A servo's third reduction, 3.5:1, needs a wheel that takes its drive at 9 mm centres from a steel pinion of 10 teeth, module 0.4, 20° pressure angle and shift +0.4, and carries up to 0.76 N·m at stall. It is fixed on another pinion, which enters from below with an end 5.5 mm across and has full teeth 6.4 mm across under the wheel. With z = 0 at the wheel's underside, a gear turns 0.3 mm below, a fixed bush ends at z = 2.65, and the output shaft, 6.6 mm across, stands 10.75 mm from the wheel's axis; the yearly need is 20,000, running in grease at up to 600 rpm.

At 3.5:1 the wheel has 35 teeth of module 0.4, and the driving pinion's shift calls for -0.4. That shift also makes room: the tips come to 14.48 mm and clear the output shaft by 0.21 mm, where unshifted teeth would leave 0.05.

The tooth force is 760 / 7 = 109 N, so the steel is 16MnCr5, carburised, with a 2.5 mm face. This nearly fills the height under the bush and leaves 0.15 mm free.

The bore is ground to 5.465 mm, 0.035 mm tight on the pinion's end, with a lead-in underneath where the pinion enters. A dish in the upper face, 10.5 mm across and 0.4 deep, takes off 0.2 g and leaves 2.1 mm of bore, of which 1.95 mm grips above the lead-in. The wheel is turned from bar and hobbed before it is hardened.

The part in CadQuery (millimetres):

```python
"""Third wheel."""

import math
import cadquery as cq

WHEEL_3 = (0.4, 35, -0.4, 0.02)  # module, count, shift, thinned
PRESSURE_ANGLE = 20


def tip_d(teeth):
    module, count, shift, _ = teeth
    return module * (count + 2 + 2 * shift)


FACE_3 = 2.5
STUB_3 = 5.5
GRIP_3 = 0.035
DISH_D, DISH_DEPTH = 10.5, 0.4  # recess in wheel 3
GEAR_EDGE = 0.15


def involute(teeth):
    """Outline of a spur gear, with a tooth on +x."""
    m, count, shift, thinned = teeth
    angle = math.radians(PRESSURE_ANGLE)
    pitch, tip = m * count / 2, tip_d(teeth) / 2
    base, root = pitch * math.cos(angle), tip - 2.25 * m
    foot = max(base, root + 0.15 * m)
    radii = [foot + (tip - foot) * (k / 4) ** 1.5 for k in range(5)]

    def half(r):
        roll = math.acos(min(base / r, 1))
        return (m * (math.pi / 2 + 2 * shift * math.tan(angle)) - thinned) / (2 * pitch) + math.tan(angle) - angle - math.tan(roll) + roll

    def at(r, turn):
        return (r * math.cos(turn), r * math.sin(turn))

    outline = cq.Workplane("XY").moveTo(*at(foot, -half(foot)))
    for k in range(count):
        middle, following = 2 * math.pi * k / count, 2 * math.pi * (k + 1) / count
        outline = (
            outline
            .spline([at(r, middle - half(r)) for r in radii[1:]], includeCurrent=True)
            .threePointArc(at(tip, middle), at(tip, middle + half(tip)))
            .spline([at(r, middle + half(r)) for r in reversed(radii[:-1])], includeCurrent=True)
            .threePointArc(at(root, (middle + following) / 2), at(foot, following - half(foot)))
        )
    return outline.close()


wheel = (
    involute(WHEEL_3)
    .extrude(FACE_3)
    .faces(">Z").workplane(origin=(0, 0, 0))
    .hole(DISH_D, DISH_DEPTH)
    .faces(">Z").workplane(origin=(0, 0, 0))
    .hole(STUB_3 - GRIP_3)
)

# a lead-in at the end where its partner enters
wheel = (
    wheel.faces("<Z")
    .edges(cq.selectors.NearestToPointSelector((0, 0, 0)))
    .chamfer(GEAR_EDGE)
)

result = wheel
```
